A small filler for the hand of a serving robot; 300 a year. An aluminium plate above the palm is screwed to a steel bracket below it, and the hand's plastic wall, 3.04 mm thick, lies between them. Screwed up directly, the plastic would creep and the tray would work loose. The filler goes through a window in the wall and takes the clamping force instead.

Seen from the wrist, the two M5 screws are 17 and 35 mm ahead. The bracket's flat face is 19.3 mm wide and runs from 2.2 to 46 mm ahead. Each screw pulls with about 4 kN. Spilt drink can reach the joint.

The filler must be as thick as the wall, so that both metal faces meet it while the plastic is held but not crushed. Steel sheet of 3.04 mm has that thickness as bought, and needs only laser cutting.

The outline is 31 x 12 mm, centred between the screws, with two 5.5 mm holes 18 mm apart. It lies wholly on the bracket's flat face and keeps the window in the palm small. About 321 mm² remains around the holes, so 8 kN presses it with 25 MPa. That is nothing for S235, but plastic would creep under it.

The corners have 2 mm radii. Zinc plating keeps rust out of the joint and adds only microns to the thickness.

The model, in CadQuery:

```python
"""Palm pad. Lies in the palm's window and is as thick as its wall, which hand plate and bracket clamp without crushing it.
Drawn about the middle between the screws, 26 mm ahead of the wrist; x runs ahead, and z = 0 is the face on the bracket."""

import cadquery as cq

CLEAR = {3: 3.4, 4: 4.5, 5: 5.5, 6: 6.6, 8: 9}  # clearance holes
PLATE = 3.04
PALM_SCREWS = (17, 35)
PALM_PAD = (31, 12, 2)

PAD_X = sum(PALM_SCREWS) / 2

length, width, corner = PALM_PAD
pad = (
    cq.Workplane("XY")
    .box(length, width, PLATE, centered=(True, True, False))
    .edges("|Z")
    .fillet(corner)
    .cut(
        cq.Workplane("XY")
        .pushPoints([(x - PAD_X, 0) for x in PALM_SCREWS])
        .circle(CLEAR[5] / 2)
        .extrude(PLATE)
    )
)

result = pad
```
